Between two cross beams of the vehicle's upper car there is an open bay, 265 mm wide. A column that carries a 10 t coil on an arm stands over its end and brings about 190 kN m into the frame. Close the bay at the top, flush with the beams, which are 250 mm high; a plate at the bottom already does so.

Datum: the corner where the rear beam meets the side beam; x across the bay, y along it. The column's base plate covers the bay up to y = 415. Its 70 mm cable hole at x = 60, y = 65 must continue downward. Farther on, cables rise near x = 60, y = 475, and four M20 screws with heads between x = 30 and 200, y = 542 and 628, are reached from above. The load changes with every swing. Twelve a year.

This plate and the one below act as the flanges of a box. If they took the whole moment alone, each would carry 190 / 0.22 = 864 kN. Beside the cable hole 195 mm of width remain, so at 30 mm thickness the stress is 148 MPa; the beams share it, so the real figure is lower. S355 suits that.

The full width runs to y = 415, where the column's base ends. Stopping square there would end the welds at the most heavily loaded spot. So the plate runs on along both beams to y = 625: as a 60 mm strip on one side, tapering to 10 at its tip, and as a 10 mm strip at the rear beam. Both inner corners have 80 mm radii. The opening between the strips leaves the cables and the four screws free, with 5 mm to the nearest head.

The cable hole is 70 mm. The plate is flame-cut, welded in and painted with the frame.

CAD program (FreeCAD, mm):

```python
"""Bay deck. x = 0 is the bay's middle, y = 0 the upper car's centre line, z = 0 the plate's underside.

The brief's datum corner lies at x = -132.5, y = -615.
"""

import FreeCAD as App
import Part
from FreeCAD import Vector

PARENT_Y = -580  # the upper car's centre line, in the vehicle's coordinates
PILLAR_Y = -640
BEAM_IN = 615
CROSS_X = (-300, 60)
BAY_DECK_T = 30
BAY_END = -200
BAY_HORN = (60, 10)
REAR_BEAM_X = -615
REAR_BEAM_WIDE = 100
CABLE_RISE_X = -505
COLUMN_BACK = -610
COLUMN_FRONT = -365
COLUMN_BACK_T = 20
COLUMN_FRONT_T = 25
COLUMN_ROOM = (COLUMN_BACK + COLUMN_BACK_T, COLUMN_FRONT - COLUMN_FRONT_T)
COLUMN_ROOM_Y = sum(COLUMN_ROOM) / 2
WAY_D = 70
BAY_X = (REAR_BEAM_X + REAR_BEAM_WIDE / 2, CROSS_X[0])
BAY_WIDE = BAY_X[1] - BAY_X[0]
BAY_MID = sum(BAY_X) / 2

half, (horn, tip) = BAY_WIDE / 2, BAY_HORN
points = [(-half, -BEAM_IN), (half, -BEAM_IN), (half, tip), (half - 10, tip), (half - horn, tip - horn), (half - horn, BAY_END),
          (10 - half, BAY_END), (10 - half, tip), (-half, tip)]
outline = Part.makePolygon([Vector(x, y, 0) for x, y in points + points[:1]])
deck = Part.Face(outline).extrude(Vector(0, 0, BAY_DECK_T))

corners = [Vector(x, BAY_END, BAY_DECK_T / 2) for x in (half - horn, 10 - half)]
deck = deck.makeFillet(80, [e for e in deck.Edges if any(e.CenterOfMass.distanceToPoint(p) < 0.01 for p in corners)])

way = Part.makeCylinder(WAY_D / 2, BAY_DECK_T + 2,
                        Vector(CABLE_RISE_X - BAY_MID, PILLAR_Y + COLUMN_ROOM_Y - PARENT_Y, -1))
deck = deck.cut(way)

result = deck
Part.show(result)
```
